Design the clockwise propeller, seen from above, of a four-rotor toy drone: it hovers on 39 g at about 4,900 rpm and lifts up to 61 g near 6,100. It sits on a Ø1.46 steel shaft, and heights count from that shaft's tip; a flat 0.5 mm from the axis runs down to -4.7, a notch on the same side at -2.1, cut to 0.3 mm from the axis, takes the point of a 1.4 x 3 thread-forming set screw with a Ø2.7 pan head, and a fixed post ends at -5.2. The body's roof lies at -6.8 beyond 51 mm radius, guard uprights stand at 70 mm radius, and the guard's bar is at +7.1. Children will hit things with it, it must not be mistaken for its anticlockwise counterpart, whose arm bears one pip where this one's bears two, and 200,000 a year are wanted.

PP bends at a knock where a stiffer plastic would snap, and it moulds well in thin blades. Two blades, 135 mm from tip to tip, stay 2.5 mm inside the guard's uprights.

The speed through the air grows with radius, so the pitch falls from 32° at the hub to 11.5° at the tip. The chord grows from 8.6 to 11.8 mm. The blades are 0.95 mm thick in the middle and cambered by 8% of the chord.

The Ø9 hub has a D-shaped bore that takes the torque on the shaft's flat, and its floor stops on the shaft's tip. The set screw is sunk in the hub's side, with its head clear of the hub so that the point bears in the notch. Both blades stand 0.15 mm off the axis, away from the screw, to balance its weight. The hub is cored from below to keep walls thin. Two pips under each blade mark this hand.

The model, in build123d:

```python
"""The clockwise propeller. The shaft's tip, from which the brief counts heights, lies at z = 57.8."""

import functools
import math
from build123d import *

DRAFT = 0.7  # the hub and its coring
SCREW_HEAD = 2.7
PILOT = 1.1
LEAD_IN = 0.3
PIP_D, PIP_PITCH = 1.2, 2.4  # two pips under each blade, as on its arm; the counterpart has one
SHAFT_D, SHAFT_JOURNAL, SHAFT_Z = 1.5, 1.46, (39.1, 57.8)
SHAFT_FLAT = 0.5
SHAFT_NOTCH = 0.3
PROP_D, HUB_D, HUB_Z = 135, 9, (53.1, 59)
BLADE_Z, BLADE_T, BLADE_EDGE, BLADE_CAMBER = 56.1, 0.95, 0.7, 0.08
BLADE = ((2, 8.6, 32), (24, 11.2, 22), (47, 11.8, 15.5), (68, 11.8, 11.5))
HUB_SCREW_L, HUB_SCREW_Z = 3, 55.7  # a set screw, sunk in the hub's far side
BALANCE = 0.15  # the blades stand so far off the axis, against that screw's weight
SLOPE = math.tan(math.radians(DRAFT))
ON_FLOOR = (Align.CENTER, Align.CENTER, Align.MIN)


def level(z):
    return Plane.XY.offset(z)


def polar(r, angle):
    return r * math.cos(math.radians(angle)), r * math.sin(math.radians(angle))


def span(x0, x1, y0, y1, r=0, mode=Mode.ADD):
    """A rectangle from edge to edge, in the open sketch."""
    with Locations(((x0 + x1) / 2, (y0 + y1) / 2)):
        if r:
            RectangleRounded(abs(x1 - x0), abs(y1 - y0), r, mode=mode)
        else:
            Rectangle(abs(x1 - x0), abs(y1 - y0), mode=mode)


def boss(d, root, tip, mode=Mode.ADD):
    """A drafted boss or cored hole, of diameter d at its tip."""
    radii = (d / 2 + abs(tip - root) * SLOPE, d / 2)
    with Locations((0, 0, min(root, tip))):
        Cone(*(radii if tip > root else radii[::-1]), abs(tip - root), align=ON_FLOOR, mode=mode)


def pin(d, z0, z1, mode=Mode.ADD):
    """A straight pin or seat."""
    with Locations((0, 0, min(z0, z1))):
        Cylinder(d / 2, abs(z1 - z0), align=ON_FLOOR, mode=mode)


def seat(d, mouth, floor, lead=LEAD_IN):
    """A straight hole with a lead-in at its mouth."""
    pin(d, mouth, floor, Mode.SUBTRACT)
    radii = (d / 2 + lead, d / 2 - 0.1)
    with Locations((0, 0, mouth if floor > mouth else mouth - lead - 0.1)):
        Cone(*(radii if floor > mouth else radii[::-1]), lead + 0.1, align=ON_FLOOR, mode=Mode.SUBTRACT)


def blade_line(radius, chord, pitch, lift=0):
    """Trailing edge, middle and leading edge of a blade's camber line."""
    (y, z), (bow_z, bow_y) = polar(chord / 2, pitch), polar(BLADE_CAMBER * chord, pitch)
    mid = BLADE_Z + lift - bow_z / 3
    return (radius, -y, mid - z), (radius, -bow_y, mid + bow_z), (radius, y, mid + z)


def blade():
    with BuildPart() as part:
        for row in BLADE:
            edge = BLADE_EDGE / 2 / math.cos(math.radians(row[2]))
            crown = BLADE_T / 2 / math.cos(math.radians(row[2]))
            faces = [[blade_line(*row, way * lift)[k][1:] for k, lift in enumerate((edge, crown, edge))] for way in (-1, 1)]
            with BuildSketch(Plane.YZ.offset(row[0])):
                with BuildLine():
                    ThreePointArc(*faces[0])
                    Line(faces[0][2], faces[1][2])
                    ThreePointArc(*faces[1][::-1])
                    Line(faces[1][0], faces[0][0])
                make_face()
        loft()
        with BuildSketch(level(HUB_Z[0] - 2)):  # rounds the tip's corners
            span(-5, PROP_D / 2, -BLADE[-1][1] / 2, BLADE[-1][1] / 2, 2)
        extrude(amount=10, mode=Mode.INTERSECT)
    return part.part


HUB_SCREW_Y = SHAFT_NOTCH + HUB_SCREW_L  # under its head, which stays off the hub so that the point bears


def hub_screw_hole():
    with BuildPart(Plane.ZX) as hole:
        with Locations((HUB_SCREW_Z, 0)):
            pin(PILOT, SHAFT_FLAT, HUB_D)
            pin(SCREW_HEAD + 0.2, HUB_SCREW_Y - 0.2, HUB_D)
    return hole.part


def propeller_body(pips):
    """Turns anticlockwise from above."""
    with BuildPart() as prop:
        for end in HUB_Z:
            boss(HUB_D, BLADE_Z, end)
        with Locations((0, -BALANCE)):
            with PolarLocations(0, 2):
                add(blade())
                with Locations((BLADE[1][0], 0)):  # under each blade
                    with GridLocations(PIP_PITCH, 0, pips, 1):
                        pin(PIP_D, BLADE_Z - 0.3, BLADE_Z + 0.5)
        with BuildSketch(level(HUB_Z[0])):  # the hub is cored from below, either side of the screw's rib
            Circle(HUB_D / 2 - 1)
            Circle(1.8, mode=Mode.SUBTRACT)
            span(-1.5, 1.5, -HUB_D, HUB_D, mode=Mode.SUBTRACT)
        extrude(amount=SHAFT_Z[1] - HUB_Z[0], taper=DRAFT, mode=Mode.SUBTRACT)
        with BuildSketch(level(HUB_Z[0])):  # a D-shaped bore, whose floor stops on the shaft's tip
            Circle(SHAFT_JOURNAL / 2 + 0.01)
            span(-SHAFT_D, SHAFT_D, SHAFT_FLAT + 0.01, SHAFT_D, mode=Mode.SUBTRACT)
        extrude(amount=SHAFT_Z[1] - HUB_Z[0], mode=Mode.SUBTRACT)
        seat(SHAFT_D, HUB_Z[0], HUB_Z[0] + 0.2)
        add(hub_screw_hole(), mode=Mode.SUBTRACT)
    return prop.part


@functools.cache
def make_propeller_b():
    with BuildPart() as prop:
        add(propeller_body(pips=2))
        mirror(about=Plane.YZ, mode=Mode.REPLACE)
    return prop.part


result = make_propeller_b()
```
